The starboard fin needs its rudder, 100 a year.

Take the hinge line as datum. It lies on the fin's outer face, 337 mm long, with its origin at the upper end. The hinge is a thin cloth strip bonded on that face.

- The bay's front edge is 0.6 mm ahead of the hinge line, square to the face.
- The fin is 11.6 mm thick at the hinge and 2.6 mm at its trailing edge, about 64 mm behind, measured square to the hinge.
- The bay's ends run along the airflow, which in the outer face is 16° off square to the hinge.
- Travel is 30° each way.
- A control horn stands on the inner face. Its four 2.2 mm screws come through from the outer face, at 205.7 and 216.7 mm along the hinge, 19 and 33 mm aft of it.

The servo can put about 1 N·m on the surface. Keep it light, as it hangs far behind the balance point. It works outdoors, painted.

About 1 N·m on a wedge up to 11.6 mm thick is a small load, so low mass decides. Solid cedar, routed and painted, comes to roughly 50 g and needs no ribs, skins or mould.

The nose is the part that needs care. The hinge is on the outer face, so swinging towards the inner face drives the nose forward into the fin. I leave a square land 1.8 mm deep for the cloth's edge and bevel the rest back at 37°, which is 7° more than the travel. At 30° the land's lower edge comes to 0.6 × cos 30° − 1.8 × sin 30° = −0.38 mm, still 0.2 mm short of the bay's edge.

Both ends stand 2 mm inside the bay along the hinge and follow the airflow. Four 2.4 mm holes go right through, so the screws pull the horn against the wood and don't rely on threads in cedar.

The model, in build123d:

```python
"""Rudder starboard. The origin is the hinge line's upper end; x runs up the hinge, y aft and z out of the outer face.
Lengths down the hinge are therefore negative: the horn's holes lie at x = -205.7 and -216.7."""

import math
from functools import cache
from build123d import *

WALL = 1.2
SEAM = 0.085  # half the bond line between two skins
STRAIGHT_AFT = 0.76
HINGE_GAP = 1.2
FIN_CHORD, FIN_THICK, FIN_SWEEP, FIN_CANT = 325, 0.088, 15.3, 19.4
FIN_Y, FIN_Z = 2113, 478  # the leading edge, carried down to where the fin's plane meets the boom's
RUDDER_FROM, RUDDER_TO, RUDDER_HINGE = 480, 788, 0.8
SERVO_SHAFT = 10
ARM_R = 24
BALL_UP = 9
RUDDER_SERVO = (2302, 596)
HORN_OUT, HORN_SIDE, HORN_HOLES = 13, 5, [(x, y) for x in (-5.5, 5.5) for y in (19, 33)]
TRAILING, NOSE_LAND = 2 * (WALL + SEAM), 1.8
tan, sin, cos = (lambda a, f=f: f(math.radians(a)) for f in (math.tan, math.sin, math.cos))
Y = Vector(0, 1, 0)
Z = Vector(0, 0, 1)
CUT = Mode.SUBTRACT


def moved(place, point):
    return (place * Pos(Vector(point))).position


def rounded(corners):
    """A face through corners (u, v) or (u, v, radius)."""
    face = Face(Wire.make_polygon([c[:2] for c in corners]))
    for c in corners:
        if len(c) > 2:
            face = face.fillet_2d(c[2], [face.vertices().sort_by_distance(c[:2])[0]])
    return face if face.normal_at().Z > 0 else -face


def rod(d, at, way, length, mode=Mode.ADD):
    add(Plane(Vector(at), z_dir=way).location * Rot(0, 0, 37) * Solid.make_cylinder(d / 2, length), mode=mode)


def drill(holes):
    """Holes (mouth, direction, diameter, depth)."""
    for at, way, d, depth in holes:
        rod(d, at, way, depth, CUT)


def bored(seats, d, before, depth):
    """Holes along screws, from before their heads' seats to a depth under them."""
    return [(Vector(at) - Vector(way) * before, Vector(way), d, before + depth) for at, way in seats]


def finished(builder, holes=(), cuts=()):
    """The piece, with the holes and trimmed outlines that its programs need."""
    piece = builder.part
    piece.holes, piece.cuts = list(holes), list(cuts)
    return piece


def other_hand(make):
    with BuildPart() as part:
        add(make().mirror(Plane.YZ))
    return part.part


def foil(s, thick, camber, side):
    """Height of the upper (1) or lower (-1) face at a share s of the chord: a four-digit section that runs straight to its trailing edge."""
    def naca(s):
        mean = camber * (s * (0.8 - s) / 0.16 if s < 0.4 else (0.2 + 0.8 * s - s * s) / 0.36)
        return mean + side * 5 * thick * (0.2969 * math.sqrt(s) - 0.126 * s - 0.3516 * s ** 2 + 0.2843 * s ** 3 - 0.1036 * s ** 4)
    slope = (naca(STRAIGHT_AFT + 0.001) - naca(STRAIGHT_AFT)) / 0.001
    return naca(min(s, STRAIGHT_AFT)) + slope * max(s - STRAIGHT_AFT, 0) - s * (naca(STRAIGHT_AFT) + slope * (1 - STRAIGHT_AFT))


def height(station, y, side):
    """Inner face of a skin at y."""
    lead, chord, thick, camber = station
    return chord * foil(min(max((y - lead) / chord, 0), 1), thick, camber, side) + side * SEAM


def on_skin(station, x, y, side, out=WALL):
    """A point on the skin's outside, over y of its inside, and the outward normal there."""
    normal = Vector(0, height(station, y - 1, side) - height(station, y + 1, side), 2).normalized() * side
    return Vector(x, y, height(station, y, side)) + normal * out, normal


def fin_lead(z):
    return FIN_Y + (z - FIN_Z) * tan(FIN_SWEEP)


def fin_station(z=FIN_Z):
    return fin_lead(z) + WALL, FIN_CHORD - 2 * WALL, FIN_THICK - 2 * WALL / FIN_CHORD, 0


class Flap:
    """A control surface in a frame on its hinge: x along it, y aft in the hinged face, z out of that face."""

    def __init__(self, hinge, trailing, thick, bevel, horn, screw, gap, cut_back=(0, 0)):
        along, aft = (hinge[1] - hinge[0]).normalized(), trailing[0] - hinge[0]
        self.place = Plane(hinge[0], x_dir=along, z_dir=along.cross(aft)).location
        self.length, self.bevel, self.screw, self.gap = (hinge[1] - hinge[0]).length, bevel, screw, gap
        a, b = (moved(self.place.inverse(), p) for p in trailing)
        self.taper = (b.Y - a.Y) / (b.X - a.X)
        self.chord = a.Y - self.taper * a.X
        self.wedge = (thick - TRAILING) / self.chord
        self.ends = [(0, a.X + cut_back[0], a.Y), (self.length, b.X - cut_back[1], b.Y)]
        self.horn = moved(self.place.inverse(), horn).X
        self.ball = Vector(self.horn, 3, -self.thickness(self.horn, 0) - HORN_OUT)

    def thickness(self, x, y):
        return TRAILING + self.wedge * (self.chord + self.taper * x - y)

    def corners(self):
        (a0, a1, ay), (b0, b1, by) = self.ends
        return [(a0 + self.gap, HINGE_GAP / 2), (b0 - self.gap, HINGE_GAP / 2), (b1 - self.gap, by), (a1 + self.gap, ay)]

    def horn_screws(self):
        return [(Vector(self.horn + HORN_SIDE + x, y, 0), -Z) for x, y in HORN_HOLES]


def fin_point(y, z, across=0):
    """A point across from the fin's middle, outboard if positive."""
    return Vector(across - tan(FIN_CANT) * (z - FIN_Z), y, z)


def fin_skin(share, z, side, out=WALL):
    p = on_skin(fin_station(z), 0, fin_station(z)[0] + share * fin_station()[1], side, out)[0]
    return fin_point(p.Y, z, p.Z)


FIN_OUT = Vector(cos(FIN_CANT), 0, sin(FIN_CANT))
FIN_SERVO = Plane(fin_point(RUDDER_SERVO[0] - SERVO_SHAFT, RUDDER_SERVO[1] + 6) - FIN_OUT * 19.5, x_dir=Y, z_dir=-FIN_OUT).location
RUDDER = Flap([fin_skin(RUDDER_HINGE, z, 1) for z in (RUDDER_TO, RUDDER_FROM)],
              [fin_point(fin_lead(z) + FIN_CHORD, z, TRAILING / 2) for z in (RUDDER_TO, RUDDER_FROM)],
              (fin_skin(RUDDER_HINGE, FIN_Z, 1) - fin_skin(RUDDER_HINGE, FIN_Z, -1)).dot(FIN_OUT), 37,
              moved(FIN_SERVO * Rot(0, 0, FIN_SWEEP - 90), (ARM_R, 0, BALL_UP)), 16, 2)


def surface(flap):
    holes = bored(flap.horn_screws(), 2.4, 0, 30)
    with BuildPart() as part:
        extrude(rounded(flap.corners()), -30)
        split(bisect_by=Plane((0, 0, -flap.thickness(0, 0)), z_dir=(flap.wedge * flap.taper, -flap.wedge, 1)))
        split(bisect_by=Plane((0, HINGE_GAP / 2, -NOSE_LAND), z_dir=(0, cos(flap.bevel), sin(flap.bevel))))
        drill(holes)
    return finished(part, holes)


def horn(flap):
    (_, y, z), deep = flap.ball, -flap.screw
    top = lambda v: -flap.thickness(flap.horn + HORN_SIDE, v) - 0.1
    with BuildPart() as part:
        extrude(Plane.YZ * rounded([(15, top(15)), (37, top(37)), (37, deep), (15, deep)]), 9, both=True)
        with BuildSketch(Plane.YZ):
            add(rounded([(15, deep + 1), (35, deep + 1), (35, deep), (y + 3, z - 4), (y - 3, z + 4)]))
            with Locations((y, z)):
                Circle(5.2)
            with Locations((y, z)):
                Circle(1.6, mode=CUT)
        extrude(amount=1.5, both=True)
        drill([((x, v, 0), -Z, 1.8, 30) for x, v in HORN_HOLES])
    return part.part


@cache
def make_rudder_port():
    return surface(RUDDER)


@cache
def make_rudder_starboard():
    return other_hand(make_rudder_port)


def screw(standard, d, length):
    head, high = {"ISO4762": {4: (7, 4), 5: (8.5, 5), 6: (10, 6)}, "ISO7380": {3: (5.7, 1.65), 4: (7.6, 2.2), 5: (9.5, 2.75), 6: (10.5, 3.3)},
                  "ISO10642": {3: (6.72, 0)}, "TAPPING": {2.2: (4.2, 1.8), 2.9: (5.5, 2.4)}}[standard][d]
    r, tip = d / 2, (0.8 * d, 0.1 * d) if standard == "TAPPING" else (0.12 * d, 0.38 * d)
    crown = {"ISO4762": [(r, 0), (head / 2, 0), (head / 2, 0.9 * high), (0.45 * head, high)], "ISO10642": [(r, r - head / 2), (head / 2, 0)]}.get(
        standard, [(r, 0), (head / 2, 0), (head / 2, 0.2 * high), (0.42 * head, 0.6 * high), (0.25 * head, high)])
    with BuildPart() as part:
        with BuildSketch(Plane.XZ):
            Polygon((0, -length), (tip[1], -length), (r, tip[0] - length), *crown, (0, high), align=None)
        revolve(axis=Axis.Z)
        with BuildSketch(Plane.XY.offset(high)):
            RegularPolygon(0.36 * d, 6)
        extrude(amount=-0.4 * d, mode=CUT)
    return part.part


result = make_rudder_starboard()
```
